The bladed rotor of a turbomolecular pump is a tight fit on its shaft. This part draws it home and keeps it clamped. Datum: the rotor face on which it bears, z up.
- Shaft: an 8.98 mm ground stem up to z = 4 mm, a thread relief to z = 6 mm, then an M8 × 1 thread to z = 15 mm.
- Rotor: aluminium, 9 mm bore. The face is the floor of a well 33 mm across and 40 mm deep, open upward for the tool. Threaded holes in the floor come within 9.5 mm of the axis and must stay free.
- Clamp force: 7.5 kN, 1.5 times the fit's 5 kN grip.
- 51,000 rpm, up to 120 °C. The whole rotor is trimmed to 0.5 g mm.
- High vacuum: no plating, and no pocket of trapped air.
- 600 a year.

To overcome the rotor's 5 kN grip the nut must pull with 7.5 kN, which takes 0.2 × 7.5 × 8 = 12 N m. It is turned from 304L, which stays clean in vacuum without plating, and its hexagon is milled.

The foot is 16 mm across. Less its chamfers it bears on 106 mm², so the aluminium sees 7500 / 106 = 71 MPa, and it stays 1.5 mm clear of the nearest threaded hole. The upper 7 mm is a 13 mm hexagon for a socket reaching down the well.

A thread alone centres poorly, so the lower end has a 9 mm bore that fits the ground stem with 0.02 mm of play. The 13 g nut can then sit only 0.01 mm off centre, which is 0.13 g mm against the 0.5 allowed.

Above the stem 8 mm of thread engages. The shaft's relief would trap air between stem and thread, so a 1 mm cross hole at 5 mm height opens it to the well.

CAD program (CadQuery, mm):

```python
"""Rotor nut."""

import math

import cadquery as cq

EDGE = 0.4
CLOSE = 0.02
RELIEF_W = 2
ROTOR_BORE = 9
STEM_D = ROTOR_BORE - CLOSE
SHAFT_THREAD = 8
PILOT_L = 4
JET_D = 1
NUT_D, NUT_H, NUT_AF, NUT_HEX_H = 16, 14, 13, 7  # 12 N m gives 7.5 kN, which draws the rotor home and keeps it clamped

pilot_r = (STEM_D + CLOSE) / 2
nut = (
    cq.Workplane("XZ")
    .polyline(
        [
            (pilot_r + EDGE, 0),
            (NUT_D / 2 - EDGE, 0),
            (NUT_D / 2, EDGE),
            (NUT_D / 2, NUT_H - 1),
            (NUT_D / 2 - 1, NUT_H),
            (SHAFT_THREAD / 2, NUT_H),
            (SHAFT_THREAD / 2, PILOT_L + RELIEF_W),
            (pilot_r, PILOT_L + RELIEF_W),
            (pilot_r, EDGE),
        ]
    )
    .close()
    .revolve(360, (0, 0, 0), (0, 1, 0))
)

around_hex = (
    cq.Workplane("XY", origin=(0, 0, NUT_H - NUT_HEX_H))
    .circle(NUT_D)
    .polygon(6, NUT_AF / math.cos(math.pi / 6))
    .extrude(NUT_HEX_H)
)
nut = nut.cut(around_hex)

# vents the thread's relief
vent = (
    cq.Workplane("XZ", origin=(0, 0, PILOT_L + RELIEF_W / 2))
    .circle(JET_D / 2)
    .extrude(NUT_D, both=True)
)
nut = nut.cut(vent)

result = nut
```
